Top face of a model helicopter's lattice tail, which two sloping side faces complete to a three-cornered tube. Datum: middle of the tail's front end, on this face's underside; x runs rearward along the panel.

- Width over the sides: 32.8 mm at the front, 8.5 mm at the rear, 200 mm further on.
- Each side has three tabs, 2.4 mm long and 0.9 mm high, at a quarter, half and three quarters of the length.
- The front rests on a sloping spigot, whose top lies 0.35 mm below the underside at x = 0.3 and 0.65 mm below at x = 2.2.
- A tail guard 1.4 mm thick reaches 1.45 mm into the rear end, on the centre line.
- Sideways knocks of 3 N on the tail guard, at x = 225.
- Seen from above; lightness counts. 20,000 a year.

Sideways knocks are this panel's main load: 3 x 225 / 32.8 = 21 N along each edge at the front. The edge strips are 1.7 mm wide and 1.1 mm thick, so they see about 11 MPa, well within ABS. Buckling is the limit: alone, between bars 25 mm apart, the squeezed strip would give way at pi² x 2200 x (1.7 x 1.1³ / 12) / 25² = 6.6 N. Cemented to the side's own edge strip, 1.4 mm wide and 1.1 mm thick, it bears about 21 N (least second moment 0.60 mm⁴), which leaves no margin. Before the panel is made, its edge strips must grow inward to 2.2 mm; each pair then bears about 35 N, for 0.2 g more.

Between the strips one diagonal per bay zigzags through eight bays, in 1.1 mm bars. That is enough to keep the edges parallel, and lighter than crossed bars.

Six slots take the sides' tabs with 0.05 mm of play at each end, and each has a wall of about 0.75 mm round it. They put the three faces in register while the cement sets. A notch 1.5 mm wide and 1.5 mm deep at the rear takes the guard.

At the front a wedge-shaped pad, 26.8 mm wide, fills the gap to the spigot, so the cement there is only a thin film. Everything opens along one direction, and the panel is moulded flat.

The part in CadQuery (millimetres):

```python
"""Boom top. A flat lattice. Its lugs take the sides' tabs, its notch the guard's key, and its pad lies on the root's spigot. The panel itself starts 0.2 mm behind the datum."""

import math
import cadquery as cq

SIDES = (1, -1)  # left, right
glue_gap = 0.03
boom_from, boom_to, boom_half, boom_depth, boom_top, boom_end_top, boom_taper = -77.5, -275.5, 16.4, 29, 70.4, 98.2, 0.26
boom_t = 1.1
boom_bays = 8
boom_bar = 1.1
boom_chord = 1.4
boom_tabs, tab_l, tab_h, tab_play, tab_wall = (2, 4, 6), 2.4, 0.9, 0.05, 0.8  # the frames at which the sides' tabs stand in the top's lugs
root_spigot = 3
guard_t = 1.4
guard_key_l = 1.5


def tan(angle):
    return math.tan(math.radians(angle))


def boom_corners(share):
    """Left upper corner and keel of the boom's section, under its top panel, at a share of its length; x from the boom's front."""
    size, x, z = 1 - share * (1 - boom_taper), share * (boom_to - boom_from), boom_top + share * (boom_end_top - boom_top)
    return cq.Vector(x, boom_half * size, z), cq.Vector(x, 0, z - boom_depth * size)


def boom_side_normal(hand):
    """The normal of a side panel's outer face, pointing outward."""
    (top, keel), (_, end) = boom_corners(0), boom_corners(1)
    return ((end - keel).cross(cq.Vector(0, hand * top.y, top.z) - keel) * hand).normalized()


def boom_top_plane():
    return cq.Plane(
        origin=(0, 0, boom_top),
        xDir=(boom_to - boom_from, 0, boom_end_top - boom_top),
        normal=(boom_end_top - boom_top, 0, boom_from - boom_to),
    )


def window(corners):
    """The opening between three bars, or nothing if it would be too small to mould."""
    a, b, c = corners
    sides = [(b - c).Length, (c - a).Length, (a - b).Length]
    centre = (a * sides[0] + b * sides[1] + c * sides[2]) * (1 / sum(sides))
    r = abs((b - a).cross(c - a).z) / sum(sides)
    if r - boom_bar / 2 < 0.9:
        return []
    points = [centre + (p - centre) * (1 - boom_bar / 2 / r) for p in corners]
    return [cq.Workplane("XY").polyline([(p.x, p.y) for p in points]).close().extrude(boom_t).edges("|Z").fillet(0.5)]


def lattice(lower, upper):
    """Openings between two rows of nodes: bays with one diagonal."""
    openings = []
    for k in range(boom_bays):
        a, b, c, d = lower[k], lower[k + 1], upper[k + 1], upper[k]
        triangles = [(a, b, c), (a, c, d)] if k % 2 else [(a, b, d), (b, c, d)]
        openings += [opening for triangle in triangles for opening in window(triangle)]
    return openings


def boom_nodes(plane, hand):
    """Upper corners at the frames, in the plane's coordinates."""
    shares = [0.008] + [k / boom_bays for k in range(1, boom_bays)] + [0.99]
    corners = [boom_corners(s)[0] for s in shares]
    return [plane.toLocalCoords(cq.Vector(p.x, hand * p.y, p.z)) for p in corners]


def boom_tab(frame, hand):
    """Centre x, centre y and width of a tab on a side's top edge: flush with the outer face, and square to the top panel on the inside."""
    top = boom_top_plane()
    corner = boom_corners(frame / boom_bays)[0]
    at = top.toLocalCoords(cq.Vector(corner.x, hand * corner.y, corner.z))
    normal = top.toLocalCoords(top.origin + boom_side_normal(hand))

    def skin(x, z, depth):
        return at.y - (depth + normal.x * x + normal.z * z) / normal.y

    ys = [skin(x, z, depth) for x in (-tab_l / 2, tab_l / 2) for z, depth in ((0, 0), (tab_h, 0), (0, boom_t))]
    return at.x, (min(ys) + max(ys)) / 2, max(ys) - min(ys)


def spigot_top(x):
    return boom_top - 0.3 + x * tan(1)


plane = boom_top_plane()
left, right = boom_nodes(plane, 1), boom_nodes(plane, -1)
ends = [plane.toLocalCoords(boom_corners(share)[0]) for share in (0, 1)]
inward = cq.Vector(0, boom_chord + 0.3 - boom_bar / 2, 0)
tabs = [boom_tab(frame, hand) for frame in boom_tabs for hand in SIDES]
seat = [plane.toLocalCoords(cq.Vector(x, 0, spigot_top(x) + glue_gap)) for x in (-0.3, 0.8 - root_spigot)]

panel = (
    cq.Workplane("XY")
    .polyline([(0.2, ends[0].y), (ends[1].x, ends[1].y), (ends[1].x, -ends[1].y), (0.2, -ends[0].y)])
    .close()
    .extrude(boom_t)
)
for opening in lattice([p + inward for p in left], [p - inward for p in right]):
    panel = panel.cut(opening)

for x, y, width in tabs:
    lug = (
        cq.Workplane("XY", origin=(x, y, 0))
        .box(tab_l + 2 * tab_wall, width + 2 * tab_wall, boom_t, centered=(True, True, False))
        .edges("|Z")
        .fillet(tab_wall)
    )
    slot = cq.Workplane("XY", origin=(x, y, 0)).rect(tab_l + 2 * tab_play, width + tab_play).extrude(boom_t)
    panel = panel.union(lug).cut(slot)

notch = cq.Workplane("XY", origin=(ends[1].x, 0, 0)).rect(2 * guard_key_l, guard_t + 2 * tab_play).extrude(boom_t)
pad = (
    cq.Workplane("XZ")
    .polyline([(seat[0].x, 0), *[(p.x, p.z) for p in seat], (seat[1].x, 0)])
    .close()
    .extrude(boom_half - 3, both=True)
)

result = panel.cut(notch).union(pad)
```
